- Joins a robot's upper arm to its rolling forearm, and houses both joints' drives.
- Datum: elbow axis (along x) at the arm's middle plane; y back, z up.
- Elbow reducer at x = −75: 120 mm pilot, 32 mm deep, twelve M6 on 140 mm. Its input side is open, so the casting must hold its grease.
- Elbow servo at x = 15: 95 mm pilot, four M8 on 130 mm.
- Forearm reducer: axis along y at z = 155, seat at y = −119, 115 mm body, twelve M5 on 132 mm.
- Its belt-drive servo lies parallel, 93 mm away toward +x, on a bracket with two M5, 81 mm apart at y = −42.
- Cables for the forearm and wrist enter from −x through a 34 mm grommet at y = 45, z = 155; outside, an angle on two M6 carries their clip, and two more clips on M6 hold the elbow servo's leads. They part at a junction block on the +x side, two M4 76 mm apart at y = 104, and the leads go back in beside the belt-drive servo.
- Two 30 mm stop buffers push with 10 kN, 105 mm from the elbow axis. A dog on the upper arm meets them 3° past each end of the elbow's 165° range.
- Peak 600 N m. The shoulder carries every gram.
- 120 a year.

Two crossing drives need two crossing barrels, and weight here loads the shoulder. I cast both in one piece of A356, in sand.

The forearm barrel is 156 mm across with an 11 mm wall. Its +x side is cut to a flat at x = 58 for the servo's bracket. A 188 × 62 mm window in the flat lets the belt through, and in the mould it supports the core together with the reducer's seat.

In the elbow barrel, a 25 mm wall stands between reducer and servo. It holds the oil seal and closes the grease room.

Aluminium threads need length: 15 mm for the M6 screws and 14 mm for the M5. At 600 N m a forearm screw sees 4 × 600 / (12 × 0.132) ≈ 1.5 kN. A crash on the buffers brings up to 10 × 105 = 1,050 N m, so up to 2.7 kN a screw. An M5 is tightened to 7 kN or more, so the joint stays shut.

The buffers screw onto lugs cast on the barrel, so a crash load goes straight into the casting.

The part in FreeCAD (millimetres):

```python
"""Elbow. J2 is the shoulder joint, J3 the elbow joint, J4 the forearm's roll."""

import math
import FreeCAD as App
import Part
from FreeCAD import Vector

PITCH = {3: 0.5, 4: 0.7, 5: 0.8, 6: 1, 8: 1.25, 10: 1.5, 12: 1.75, 16: 2, 20: 2.5}
LEAD_IN = 0.8
DRAFT = 1.5
STOCK = 3  # on the machined faces of castings
BLEND = 8  # where two bodies of a casting meet
POCKET_R = 7  # in the corners of milled pockets
CLIP_SCREW = 6


def plane(origin, x, z):
    """A placement from its origin and its x and z directions."""
    x, z = Vector(*x), Vector(*z)
    return App.Placement(Vector(*origin), App.Rotation(x, z.cross(x), z, "ZXY"))


def placed(shape, place):
    return shape.transformed(place.toMatrix())


def circle(pcd, count, start=0):
    return [(pcd / 2 * math.cos(a), pcd / 2 * math.sin(a)) for a in (math.radians(start + 360 * k / count) for k in range(count))]


def row(pitch, count, y=0):
    return [((k - (count - 1) / 2) * pitch, y) for k in range(count)]


def moved(points, dx, dy=0):
    return [(x + dx, y + dy) for x, y in points]


def from_below(points):
    """The same points on a face that looks down."""
    return [(x, -y) for x, y in points]


UPPER_LEAN = 55
ELBOW_UP = 155
J3_RANGE = (-135, 30)
STOP_D, STOP_L, STOP_R, STOP_Z = 30, 30, 105, 11
STOP_DOG, STOP_TURN, STOP_HEEL = 32, 210, (12, 76)
STOP_MARGIN, STOP_STUD, STOP_STUD_L, STOP_RIM, STOP_BULGE, STOP_STOCK, LUG_R = 3, 8, 12, 2, 6, 2, 5
J3_STOPS = [(90 - UPPER_LEAN - STOP_TURN - end + way * STOP_MARGIN, way) for end, way in zip(J3_RANGE, (1, -1))]


def by_dog(degrees, way, points):
    """On a reducer's seat, from distances along a dog and ahead of it."""
    c, s = math.cos(math.radians(degrees)), math.sin(math.radians(degrees))
    return from_below([(out * c - way * ahead * s, out * s + way * ahead * c) for out, ahead in points])


ZERO_D, ZERO_DEPTH = 6, 8
SERVO_PILOT, SERVO_PCD, SERVO_SCREW = 95, 130, 8
JOINT_SIDE = 75  # from the arm's middle plane to the seats of the J2 and J3 reducers
J3_MOTOR_X = 15
J3_BARREL_R = 79
POST_SPOT_D = 15


def barrel_port(r, degrees):
    """On a barrel that lies along x, at an angle from +y toward +z."""
    y, z = math.cos(math.radians(degrees)), math.sin(math.radians(degrees))
    return plane((-28, r * y, r * z), (1, 0, 0), (0, y, z))


J3_PCD, J3_COUNT, J3_SCREW, J3_PILOT, J3_DEPTH = 140, 12, 6, 120, 32
J3_SLEEVE, J3_SEAL, J3_BACK = 35, 52, JOINT_SIDE + J3_MOTOR_X
CYCLOID_WALL = 25
SEAL_W = 7
SEAL_IN = 8
J4_BARREL_R, J4_ROOM_R, ELBOW_FRONT, ELBOW_BACK, ELBOW_DOME = 78, 67, -119, 168, 62
ELBOW_FLAT_X, ELBOW_FLAT_Y = 58, -80
ELBOW_WINDOW_Y, ELBOW_WINDOW_L, ELBOW_WINDOW_W = 20, 188, 62
ELBOW_SLOT_Y, ELBOW_SLOT_L, ELBOW_SLOT_W = 58, 36, 88  # lets the wrist's leads past the J4 servo
ELBOW_NECK = [(10, -70, 70, -62, 8, 4, 0), (55, -68, 70, -62, 10, 4, 0), (90, -76, 82, -56, 22, 3.5, 0), (122, -88, 100, -50, 40, 3, 0)]
J3_SEAT = plane((-JOINT_SIDE, 0, 0), (0, 1, 0), (-1, 0, 0))
J3_MOTOR_FACE = plane((J3_MOTOR_X, 0, 0), (0, 0, -1), (1, 0, 0))
J4_SEAT = plane((0, ELBOW_FRONT, ELBOW_UP), (1, 0, 0), (0, -1, 0))
ELBOW_FLAT = plane((ELBOW_FLAT_X, 0, ELBOW_UP), (0, 1, 0), (1, 0, 0))
ELBOW_ENTRY, ELBOW_ENTRY_D = plane((-J4_BARREL_R, 45, ELBOW_UP), (0, 1, 0), (-1, 0, 0)), 34
ANGLE_W = 44
ANGLE_FOOT = 55
ANGLE_HOLES = moved(row(18, 2), -36, -7)
ELBOW_ANGLE = plane((2 - J4_BARREL_R, 23, ELBOW_UP + ANGLE_HOLES[0][1]), (0, 1, 0), (-1, 0, 0))
ELBOW_PORTS = [(barrel_port(J3_BARREL_R, degrees), 28) for degrees in (270, 155)]  # grease
SPARE_Y, SPARE_H = 88, 10
ELBOW_BOSSES = [(SPARE_Y, 24, SPARE_H), (-55, 36, 7)]  # on top: place, diameter and height
ELBOW_SPARE = plane((0, SPARE_Y, ELBOW_UP + J4_BARREL_R + SPARE_H), (1, 0, 0), (0, 0, 1))  # a plugged spare port
ELBOW_ZEROS = [barrel_port(J3_BARREL_R, -UPPER_LEAN), plane((0, ELBOW_FRONT + 14, ELBOW_UP + J4_BARREL_R), (1, 0, 0), (0, 0, 1))]
ELBOW_POST, ELBOW_CLIP = plane((2 - J4_BARREL_R, 96, ELBOW_UP), (0, 0, 1), (-1, 0, 0)), (0, 66)  # two clips hold the J3 leads, the second beside the servo
J4_PCD, J4_COUNT, J4_SCREW, J4_BODY = 132, 12, 5, 115
J4_MOTOR_Y = -36
BRACKET_T = 12
BRACKET_BOLTS = row(81, 2)
JUNCTION_Y = 104
JUNCTION_BOLTS = [(0, y) for y, _ in row(76, 2)]
J3_MOTOR_SWEEP = 80


def turned(points):
    """A solid round the z axis, from the (radius, z) points of half its section."""
    points = [Vector(r, 0, z) for r, z in points]
    return Part.Face(Part.makePolygon(points + points[:1])).revolve(Vector(0, 0, 0), Vector(0, 0, 1), 360)


def drill(face, points, d, depth, start=0):
    """Holes into a face; start lifts their mouths off it."""
    return [placed(Part.makeCylinder(d / 2, depth + start, Vector(x, y, -depth)), face) for x, y in points]


def seat(face, steps, lead=LEAD_IN):
    """A stepped bore, (diameter, depth) from the widest, with a lead-in."""
    r = steps[0][0] / 2
    points = [(0, 0), (r + lead, 0), (r, -lead)]
    for (d, depth), (then, _) in zip(steps, [*steps[1:], (0, 0)]):
        points += [(d / 2, -depth), (then / 2, -depth)]
    return [placed(turned(points), face)]


def face_off(face, width, length, at=(0, 0), height=15, start=0):
    """All above a face, or from start on."""
    return placed(Part.makeBox(width, length, height, Vector(at[0] - width / 2, at[1] - length / 2, start)), face)


def deep(screw, engaged):
    """Depth of a blind tapped hole."""
    return math.ceil(engaged + 3 * PITCH[screw] + 0.5)


def rounded_outline(corners, r=0, z=0):
    """A wire at height z round the (x, y) corners of a rectangle, which may be rounded."""
    corners = [Vector(x, y, z) for x, y in corners]
    if not r:
        return Part.makePolygon(corners + corners[:1])
    edges = []
    for k, corner in enumerate(corners):
        then = corners[(k + 1) % 4]
        back = (corners[k - 1] - corner).normalize() * r
        on = (then - corner).normalize() * r
        middle = corner + (back + on) * (1 - math.sqrt(0.5))
        edges.append(Part.Arc(corner + back, middle, corner + on).toShape())
        edges.append(Part.LineSegment(corner + on, then - on).toShape())
    return Part.Wire(edges)


def spline(points, start, end):
    """A smooth curve through points at even parameters, with its tangents at both ends."""
    last = len(points) - 1
    ways = [start, *[Vector(0, 0, 0)] * (last - 1), end]
    for _ in range(40):  # settles the tangents between, for even curvature
        for k in range(1, last):
            ways[k] = ((points[k + 1] - points[k - 1]) * 3 - ways[k - 1] - ways[k + 1]) * 0.25
    before = [p - w * (1 / 3) for p, w in zip(points, ways)]
    after = [p + w * (1 / 3) for p, w in zip(points, ways)]
    poles = [points[0], after[0], *[after[k] * 2 - before[k + 1] for k in range(1, last)], before[last], points[last]]
    curve = Part.BSplineCurve()
    curve.buildFromPolesMultsKnots(poles, [4, *[1] * (last - 1), 4], [float(k) for k in range(last + 1)], False, 3)
    return curve.toShape()


def section(x, y0, y1, z0, z1, n, mid, slope):
    """The outline across X at x: y0 to y1 wide at height mid, z0 to z1 high. n: 2 an ellipse, 3 full, 6 nearly square. Both halves lean in from mid by slope, the draft."""
    y, wide, edges = (y0 + y1) / 2, (y1 - y0) / 2, []
    for way, high in ((1, z1 - mid), (-1, z0 - mid)):
        lean = min(slope * abs(high), 0.6 * wide)
        fine, run = [], [0]
        for k in range(401):
            t = k * math.pi / 400
            rise = abs(math.sin(t)) ** (2 / n) if 0 < k < 400 else 0
            out = way * math.copysign(abs(math.cos(t)) ** (2 / n), math.cos(t))
            fine.append(Vector(x, y + (wide - lean * rise) * out, mid + high * rise))
            if k:
                run.append(run[-1] + (fine[k] - fine[k - 1]).Length)
        points = [fine[0]]
        for k in range(1, 12):
            s = run[-1] * k / 12
            i = max(j for j in range(400) if run[j] <= s)
            points.append(fine[i] + (fine[i + 1] - fine[i]) * ((s - run[i]) / (run[i + 1] - run[i])))
        points.append(fine[-1])
        start, end = [Vector(0, -way * lean, up * high).normalize() * (run[-1] / 12) for up in (1, -1)]
        edges.append(spline(points, start, end))
    return Part.Wire(edges)


def even(rows, count=20):
    """Rows at even steps, on curves that pass through the given ones and never overshoot them: a loft through uneven sections bulges."""
    steps = [math.hypot(b[0] - a[0], max(abs(v - u) for u, v in zip(a[1:5], b[1:5]))) for a, b in zip(rows, rows[1:])]
    rates = [[(v - u) / h for u, v in zip(a, b)] for a, b, h in zip(rows, rows[1:], steps)]
    slopes = [rates[0], *([2 * p * q / (p + q) if p * q > 0 else 0 for p, q in zip(a, b)] for a, b in zip(rates, rates[1:])), rates[-1]]
    out = []
    for i in range(count):
        s, k = i * sum(steps) / (count - 1), 0
        while k < len(steps) - 1 and s > steps[k]:
            s, k = s - steps[k], k + 1
        t, h = s / steps[k], steps[k]
        out.append([(1 + 2 * t) * (1 - t) ** 2 * a + t * (1 - t) ** 2 * h * p + t * t * (3 - 2 * t) * b + t * t * (t - 1) * h * q for a, b, p, q in zip(rows[k], rows[k + 1], slopes[k], slopes[k + 1])])
    return out


def body(rows, at):
    """A smooth solid along X through rows (x, y0, y1, z0, z1, n, mid). at: where X, Y and Z lie."""
    rows = even(rows)
    near = [(rows[max(k - 1, 0)], rows[min(k + 1, len(rows) - 1)]) for k in range(len(rows))]
    steep = [min(math.hypot(1, max(abs(b[1] - a[1]), abs(b[2] - a[2])) / (b[0] - a[0])), 4) for a, b in near]
    wires = [placed(section(*r, math.tan(math.radians(DRAFT)) * s), at) for r, s in zip(rows, steep)]
    return Part.makeLoft(wires, True, False, False, 8)


ALONG_Z = plane((0, 0, 0), (0, 0, 1), (1, 0, 0))  # rows that rise along z, parted at x = 0


def drafted(at, near, far, begin, end, z, height, r=0):
    """A block from near to far along a dog and from begin to end ahead of it, which widens from z on by the draft."""
    wires = []
    for level, grow in ((z, 0), (z + height, abs(height) * math.tan(math.radians(DRAFT)))):
        corners = [(near - grow, begin - grow), (far + grow, begin - grow), (far + grow, end + grow), (near - grow, end + grow)]
        wires.append(rounded_outline(by_dog(*at, corners), r + grow if r else 0, level))
    return Part.makeLoft(wires, True, True)


def joint_barrel(r, stops):
    """The barrel of J3 as cast, from the reducer's seat toward -z, with the lugs of its buffers; and its grease room."""
    slope = math.tan(math.radians(DRAFT))
    back, room, floor = -J3_BACK - STOCK, J3_PILOT / 2 - STOCK, CYCLOID_WALL - J3_BACK
    barrel = turned([(0, STOCK), (r, STOCK), (r + slope * JOINT_SIDE, -JOINT_SIDE), (r - 1, -JOINT_SIDE - 4), (r - 2, back), (0, back)])
    inside = turned([(0, STOCK), (room, STOCK), (room - 1.5, floor + 5), (room - 6, floor), (0, floor)])
    front, tip, top = STOP_DOG / 2 + STOP_L - STOP_STOCK, STOP_R + STOP_D / 2 + STOP_RIM, STOP_Z + STOP_D / 2
    inner = round(math.sqrt((r + STOP_BULGE) ** 2 - front ** 2)) + STOCK
    for at in stops:
        lug = drafted(at, STOP_HEEL[0], tip, front, STOP_HEEL[1], top, -top - JOINT_SIDE, LUG_R)
        lug = lug.cut(drafted(at, 0, inner, 0, 2 * r, -BLEND, top + BLEND))  # room for the reducer's flange
        barrel = barrel.fuse(lug)
    return barrel.removeSplitter(), inside


def stop_seats(seat_face, stops):
    """What is milled out before a barrel's lugs, for the buffers to bulge into, and the lugs' tapped holes."""
    near, far = STOP_R - STOP_D / 2 - POCKET_R, STOP_R + STOP_D
    begin, end, floor = STOP_DOG / 2, STOP_DOG / 2 + STOP_L, STOP_Z - STOP_D / 2 - STOP_BULGE
    cuts = []
    for at in stops:
        room = rounded_outline(by_dog(*at, [(near, begin), (far, begin), (far, end), (near, end)]), POCKET_R, floor)
        cuts.append([placed(Part.Face(room).extrude(Vector(0, 0, STOP_D + 2 * STOP_BULGE)), seat_face)])
        middle, out, back = by_dog(*at, [(STOP_R, end), (1, 0), (0, -1)])
        lug = plane((*middle, STOP_Z), (*out, 0), (*back, 0))
        cuts.append(drill(seat_face * lug, [(0, 0)], STOP_STUD, deep(STOP_STUD, STOP_STUD_L)))
    return cuts


def domed(r, start, end, rise):
    """A drum along z with an elliptical end."""
    sides = Part.makePolygon([Vector(0, 0, end), Vector(0, 0, start), Vector(r, 0, start), Vector(r, 0, end - rise)])
    ellipse = Part.Ellipse(Vector(r, 0, end - rise), Vector(0, 0, end), Vector(0, 0, end - rise))
    dome = Part.ArcOfEllipse(ellipse, 0, math.pi / 2).toShape()
    return Part.Face(Part.Wire(sides.Edges + [dome])).revolve(Vector(0, 0, 0), Vector(0, 0, 1), 360)


J4_BACKWARD = plane((0, 0, ELBOW_UP), (0, 0, -1), (0, 1, 0))


def elbow_outside():
    """The J4 barrel with the flat for its servo, the neck, the bosses and the J3 barrel."""
    elbow = placed(domed(J4_BARREL_R, ELBOW_FRONT, ELBOW_BACK, ELBOW_DOME), J4_BACKWARD)
    elbow = elbow.cut(face_off(ELBOW_FLAT, 300, 170, (ELBOW_FLAT_Y + 150, 0), 30))
    elbow = elbow.fuse(body(ELBOW_NECK, ALONG_Z))
    # the neck meets the underside of the J4 barrel in two curves, either side of x = 0
    meeting = []
    for edge in elbow.Edges:
        c = edge.CenterOfMass
        if abs(c.x) > 1 and c.x < 50 and abs(c.y) < 50 and ELBOW_UP - J4_BARREL_R - 1 < c.z < ELBOW_UP:
            meeting.append(edge)
    elbow = elbow.makeFillet(BLEND, meeting)
    for y, d, h in ELBOW_BOSSES:
        boss = turned([(0, -5), (d / 2 + 2, -5), (d / 2, h - 2), (d / 2 - 2, h - 0.5), (0, h)])
        elbow = elbow.fuse(boss.translated(Vector(0, y, ELBOW_UP + J4_BARREL_R)))
    barrel, grease_room = joint_barrel(J3_BARREL_R, J3_STOPS)
    return elbow.fuse(placed(barrel, J3_SEAT)).cut(placed(grease_room, J3_SEAT))


def elbow_window():
    window = []
    for y, length, width, r in ((ELBOW_WINDOW_Y, ELBOW_WINDOW_L, ELBOW_WINDOW_W, 10), (ELBOW_SLOT_Y, ELBOW_SLOT_L, ELBOW_SLOT_W, 6)):
        a, b = length / 2, width / 2
        outline = rounded_outline([(y - a, -b), (y + a, -b), (y + a, b), (y - a, b)], r, 4 - 25)
        window.append(placed(Part.Face(outline).extrude(Vector(0, 0, 25)), ELBOW_FLAT))
    return window


def elbow_room():
    wall = J4_BARREL_R - J4_ROOM_R
    room = placed(domed(J4_ROOM_R, ELBOW_FRONT + 32, ELBOW_BACK - wall, ELBOW_DOME - wall), J4_BACKWARD)
    room = room.cut(face_off(ELBOW_FLAT, 400, 200, height=40, start=-wall))
    for part in drill(J4_SEAT, [(0, 0)], J4_BODY - 2 * STOCK, 37, 8) + elbow_window():
        room = room.fuse(part)
    return room.removeSplitter()


elbow = elbow_outside().cut(elbow_room())

cuts = [
    drill(J3_SEAT, [(0, 0)], 2 * J3_BARREL_R + 10, 0, 10),
    drill(J3_MOTOR_FACE, [(0, 0)], 2 * J3_MOTOR_SWEEP, 0, 30),
    # the J3 barrel's seats for its reducer, seal and servo
    seat(J3_SEAT, [(J3_PILOT, J3_DEPTH + 1)]),
    drill(J3_SEAT, circle(J3_PCD, J3_COUNT, 180 / J3_COUNT), J3_SCREW, deep(J3_SCREW, 15)),
    seat(J3_MOTOR_FACE, [(SERVO_PILOT, 6), (J3_SEAL, SEAL_IN + SEAL_W), (J3_SLEEVE + 8, CYCLOID_WALL + 1)]),
    drill(J3_MOTOR_FACE, circle(SERVO_PCD, 4, 45), SERVO_SCREW, deep(SERVO_SCREW, 13)),
    seat(J4_SEAT, [(J4_BODY, 34)]),
    drill(J4_SEAT, circle(J4_PCD, J4_COUNT, 180 / J4_COUNT), J4_SCREW, deep(J4_SCREW, 14)),
    drill(ELBOW_FLAT, [(J4_MOTOR_Y - BRACKET_T / 2, y) for y, _ in BRACKET_BOLTS], 5, 16),
    drill(ELBOW_FLAT, moved(JUNCTION_BOLTS, JUNCTION_Y), 4, 13),
    drill(ELBOW_ENTRY, [(0, 0)], ELBOW_ENTRY_D, 16, 2),
    drill(ELBOW_POST, [(0, 0)], POST_SPOT_D, 0, 3),
    drill(ELBOW_POST, [(0, 0)], 6, 12),
    drill(J3_MOTOR_FACE, [ELBOW_CLIP], CLIP_SCREW, deep(CLIP_SCREW, 8)),
    *stop_seats(J3_SEAT, J3_STOPS),
    [face_off(ELBOW_ANGLE, ANGLE_FOOT + 2, ANGLE_W, (-ANGLE_FOOT / 2, ANGLE_HOLES[0][1]), 3)],
    drill(ELBOW_ANGLE, ANGLE_HOLES, 6, 12),
    *[drill(face, [(0, 0)], ZERO_D, ZERO_DEPTH, 3) for face in ELBOW_ZEROS],
    drill(ELBOW_SPARE, [(0, 0)], 10, SPARE_H + 14, 2),
    *[drill(port, [(0, 0)], 10, depth, 3) for port, depth in ELBOW_PORTS],
]
for tools in cuts:
    elbow = elbow.cut(tools)

result = elbow.removeSplitter()
Part.show(result)
```
